We need the middle housing of a servo motor, 99 mm long. Stations count rearward from its front face.

- Stator: 80 mm across, 51 mm long, front end at 26.6 mm. It gives off about 90 W, reacts 9.8 N m, and must stay tight with the housing at 95 °C. A 2.5 mm pin at 74.1 mm, at 0 degrees, keys it.
- Front flange: spigot for a 79 mm bore, 6.5 mm long; four M4 screws at radius 47 mm, at 30, 120, 210 and 300 degrees, reaching 12.1 mm in.
- Rear plate: spigot for an 81 mm bore, 5 mm long; M4 screws at radius 47 mm, at 30, 150, 240 and 300 degrees, 12.5 mm in; M3 screws at radius 44.5 mm, at 60, 120, 210 and 330 degrees, 8 mm in; a 3 mm dowel at (15.5, 41.3).
- M6 screws with 10 mm heads and their key pass outside at radius 50 mm, on the diagonals.

Both spigots carry O-rings. Other lengths will follow. 12,000 a year.

Several lengths from one tool point to an extrusion: 6063-T6, sawn, then bored through from one end so that all seats share an axis.

The stator seat is 0.09 to 0.12 mm under 80. At 95 °C aluminium has outgrown the iron by 80 × 11e-6 × 75 = 0.066 mm, so at least 0.02 mm of grip is left. The stator stops on the step down to the 79 mm front bore, and a 1.3 mm wide relief lets it reach that step.

The outline is a cross, 89.4 mm across, with recess walls 28.5 mm from the middle planes. An M6 head then clears them by 1.9 mm. A sharp recess corner would lie at radius 40.3 mm and break into the 81 mm rear seat. A 6 mm radius there leaves 2.8 mm over the stator.

The M4 threads are 14 mm deep and the M3 threads 9.5 mm, all blind, outside the O-rings. Lead-ins at both mouths spare the rings. Two shallow grooves run along the left side and two along the right.

The model, in FreeCAD:

```python
"""Barrel. Its front face lies at z = 0 and its rear face at z = -99.

Seen from the front, x is to the right, y is up, and angles run counter-clockwise from x.
STACK_Z and STATOR_PIN_Z count from the flange's mounting face, which lies FLANGE_T ahead of the barrel's front face.
"""

import FreeCAD as App
import Part
from FreeCAD import Vector
import math

FRAME = 89.4
HALF = FRAME / 2
RECESS = 28.5  # walls of the corner recesses, which leave room for M6 mounting screws and their key
RECESS_R, TIP_R = 6, 2
GROOVE_FROM, GROOVE_TO, GROOVE_DEEP = 9.7, 19, 4.5  # two grooves along each side
GROOVE_FLOOR = (14.2, 16.2)
LEAD_IN = 0.5
FLANGE_T = 9.9
TIE_R, TIE_ANGLE = 47, 30  # the housing screws
SHORT_SPIGOT_L = 5
BARREL_L = 99
FRONT_SEAT_D = 79
REAR_SEAT_D = 81
SHRINK_FIT = 0.09
RELIEF_W, RELIEF_D = 1.3, 80.5  # lets the stator reach its step
TIE_THREAD_DEEP, TIE_DRILL_DEEP = 14, 17.5
STATOR_PIN_D, STATOR_PIN_L, STATOR_PIN_Z = 2.5, 6, -84  # keys the stator; its outer end is flush with the barrel's side
DOWEL_D = 3
DOWEL_AT = (15.5, 41.3)
DOWEL_DRILL_DEEP = 7
PIN_GRIP = 0.02
M3_THREAD_DEEP = 9.5
M3_DRILL_DEEP = 11.5
PLATE_SCREW_R = 44.5  # the rear plate's four M3 screws
STATOR_D = 80
STACK_Z = -36.5


def polar(r, angle):
    return r * math.cos(math.radians(angle)), r * math.sin(math.radians(angle))


def both_sides(half):
    return half + [(-x, *rest) for x, *rest in reversed(half)]


def outline(corners):
    """A flat face through corners (x, y, radius)."""
    arcs = []
    for before, corner, after in zip(corners[-1:] + corners[:-1], corners, corners[1:] + corners[:1]):
        x, y, r = corner
        p = Vector(x, y, 0)
        u = (Vector(before[0], before[1], 0) - p).normalize()
        v = (Vector(after[0], after[1], 0) - p).normalize()
        half_angle = u.getAngle(v) / 2
        tangent = r / math.tan(half_angle)
        middle = p + (u + v).normalize() * (r / math.sin(half_angle) - r)
        arcs.append((p + u * tangent, middle, p + v * tangent))
    edges = []
    for previous, arc in zip(arcs[-1:] + arcs[:-1], arcs):
        edges.append(Part.LineSegment(previous[2], arc[0]).toShape())
        edges.append(Part.Arc(*arc).toShape())
    return Part.Face(Part.Wire(edges))


def section(corners):
    """Half a section of a round piece, through (radius, z)."""
    return Part.Face(Part.makePolygon([Vector(r, 0, z) for r, z in corners + corners[:1]]))


def lean(depth, angle):
    return depth * math.tan(math.radians(angle))


FRONT_TIES = [polar(TIE_R, TIE_ANGLE + 90 * k) for k in range(4)]
REAR_TIES = [polar(TIE_R, a) for a in (TIE_ANGLE, 180 - TIE_ANGLE, 270 - TIE_ANGLE, 270 + TIE_ANGLE)]
PLATE_SCREWS = [polar(PLATE_SCREW_R, a) for a in (90 - TIE_ANGLE, 90 + TIE_ANGLE, 180 + TIE_ANGLE, -TIE_ANGLE)]


def body_corners():
    """The cross-shaped outline, with the grooves in its left and right sides."""
    floor = HALF - GROOVE_DEEP
    groove = [(HALF, GROOVE_TO, 0.5), (floor, GROOVE_FLOOR[1], 1), (floor, GROOVE_FLOOR[0], 1), (HALF, GROOVE_FROM, 0.5)]
    upper = [(RECESS, HALF, TIP_R), (RECESS, RECESS, RECESS_R), (HALF, RECESS, TIP_R / 2)] + groove
    return both_sides(upper + [(x, -y, r) for x, y, r in reversed(upper)])


def tapped_hole(d, pitch, deep, drilled):
    """Half a section of a blind tapped hole that runs down from z = 0."""
    core = (d - pitch) / 2
    return section([(0, 0), (d / 2, 0), (d / 2, -deep), (core, -deep), (core, -drilled), (0, -drilled - lean(core, 31))])


def from_behind(places, z):
    return [App.Placement(Vector(x, y, z), App.Rotation(Vector(1, 0, 0), 180)) for x, y in places]


def barrel_bore():
    """(radius, z) from the rear face to the front face; the stator stops on the step."""
    step, seat, stator, front = STACK_Z + FLANGE_T, REAR_SEAT_D / 2, (STATOR_D - SHRINK_FIT) / 2, FRONT_SEAT_D / 2
    return [(seat + LEAD_IN, -BARREL_L), (seat, -BARREL_L + 1), (seat, -BARREL_L + SHORT_SPIGOT_L + 0.5), (stator, -BARREL_L + SHORT_SPIGOT_L + 2),
            (stator, step), (front, step), (front, -1), (front + LEAD_IN, 0)]


ORIGIN, AXIS = Vector(0, 0, 0), Vector(0, 0, 1)

barrel = outline(body_corners()).extrude(Vector(0, 0, -BARREL_L))
barrel = barrel.cut(section([(0, -BARREL_L), *barrel_bore(), (0, 0)]).revolve(ORIGIN, AXIS, 360))
barrel = barrel.cut(Part.makeCylinder(RELIEF_D / 2, RELIEF_W, Vector(0, 0, STACK_Z + FLANGE_T - RELIEF_W)))

hole = tapped_hole(4, 0.7, TIE_THREAD_DEEP, TIE_DRILL_DEEP).revolve(ORIGIN, AXIS, 360)
holes = [hole.translated(Vector(x, y, 0)) for x, y in FRONT_TIES]
holes += [hole.transformed(place.toMatrix()) for place in from_behind(REAR_TIES, -BARREL_L)]

hole = tapped_hole(3, 0.5, M3_THREAD_DEEP, M3_DRILL_DEEP).revolve(ORIGIN, AXIS, 360)
holes += [hole.transformed(place.toMatrix()) for place in from_behind(PLATE_SCREWS, -BARREL_L)]

r = (DOWEL_D - PIN_GRIP) / 2
hole = section([(0, 0), (r + 0.3, 0), (r, -0.3), (r, -DOWEL_DRILL_DEEP), (0, -DOWEL_DRILL_DEEP - lean(r, 31))]).revolve(ORIGIN, AXIS, 360)
holes += [hole.transformed(place.toMatrix()) for place in from_behind([DOWEL_AT], -BARREL_L)]

holes.append(Part.makeCylinder((STATOR_PIN_D - PIN_GRIP) / 2, STATOR_PIN_L, Vector(HALF, 0, STATOR_PIN_Z + FLANGE_T), Vector(-1, 0, 0)))

for hole in holes:
    barrel = barrel.cut(hole)

result = barrel.removeSplitter()
Part.show(result)
```
